The rear of a passenger cart is closed by a clear plastic screen, 1 mm thick. Its upper edge hangs free, and passengers and wind pull at it. This part protects that edge.

- The screen's upper edge is straight and 1,152 mm wide, with corners of 8 mm radius.
- The highest fixings of the screen are 165 mm below this edge, one at each side.
- The part lies on the screen's inner face and must not stand out past its outline.
- It may cover at most the top 80 mm, so that the driver still sees out behind.
- It must stay flexible in frost and take rain and sun.
- One per cart, 100 carts a year.

The free edge needs something that spreads a pull over its whole width without making it stiff. A strip of black cloth, 1.5 mm thick, does that when it is sewn on, because the stitches share the load between cloth and screen.

The strip is 1,142 mm long, so it ends 5 mm inside the screen at each side. Its 3 mm corners then stay within the screen's 8 mm ones. It is 50 mm high, which leaves width for more than one row of stitches and keeps 30 mm of the permitted height clear for the view. A plain rectangle is cut flat from sheet and needs no shaping.

The model, in build123d:

```python
"""Screen hem."""

from math import acos, sin, tan
from build123d import *

CAGE_D = 50
PILLAR_X = 606
CAGE_R = CAGE_D / 2
CABIN_HALF = PILLAR_X - CAGE_R
STRAP = (22, 320, 1.5)
HEM_H = 50
Z = Vector(0, 0, 1)
CUT = Mode.SUBTRACT


def rounded(points, radii, closed):
    """A wire of straights through points, with an arc of the given radius at each corner."""
    stops = []
    for k, (p, r) in enumerate(zip(points, radii)):
        if r:
            a, b = (points[k - 1] - p).normalized(), (points[(k + 1) % len(points)] - p).normalized()
            half = acos(a.dot(b)) / 2
            stops.append((p + a * (r / tan(half)), p + (a + b).normalized() * (r / sin(half) - r), p + b * (r / tan(half))))
        else:
            stops.append((p,))
    edges = []
    for k, stop in enumerate(stops):
        if len(stop) == 3:
            edges.append(Edge.make_three_point_arc(*stop))
        after = stops[(k + 1) % len(stops)][0]
        if (closed or k + 1 < len(stops)) and (after - stop[-1]).length > 1e-6:
            edges.append(Edge.make_line(stop[-1], after))
    return Wire(edges)


def shifted(corners, left, closed=True):
    """The corners of a parallel line, so far to the left."""
    points, out = [Vector(*c[:2]) for c in corners], []
    for k, (p, corner) in enumerate(zip(points, corners)):
        a, b = p - points[k - 1], points[(k + 1) % len(points)] - p
        if not closed:
            a, b = b if k == 0 else a, a if k == len(points) - 1 else b
        a, b = a.normalized(), b.normalized()
        q = p + Z.cross(a + b) * (left / (1 + a.dot(b)))
        out.append((q.X, q.Y, corner[2] - left * (1 if a.cross(b).Z > 0 else -1)) if len(corner) > 2 else (q.X, q.Y))
    return out


def outline(corners, plane=Plane.XY, inset=0):
    """The sketch inside an outline."""
    if sum(a[0] * b[1] - a[1] * b[0] for a, b in zip(corners, corners[1:] + corners[:1])) < 0:
        corners = corners[::-1]
    corners = shifted(corners, inset)
    return plane * Face(rounded([Vector(*c[:2]) for c in corners], [c[2] if len(c) > 2 else 0 for c in corners], True))


def oblong(u0, u1, v0, v1, *radius):
    return [(u0, v0, *radius), (u1, v0, *radius), (u1, v1, *radius), (u0, v1, *radius)]


def holes(d, places, depth, above=0):
    """Holes down the z axis of each place."""
    add([Solid.make_cylinder(d / 2, depth + above, Plane(at * Pos(0, 0, -depth))) for at in places], mode=CUT)


def spots(points, z=0):
    return [Pos(x, y, z) for x, y in points]


def flat_plate(corners, thickness, *drillings):
    """A flat blank on z = 0. A drilling is (diameter, points)."""
    with BuildPart() as plate:
        extrude(outline(corners), thickness)
        for d, points in drillings:
            holes(d, spots(points, thickness), thickness)
    return plate.part


def centred(w, h, *radius):
    return oblong(-w / 2, w / 2, -h / 2, h / 2, *radius)


result = flat_plate(centred(2 * CABIN_HALF - 20, HEM_H, 3), STRAP[2])
```
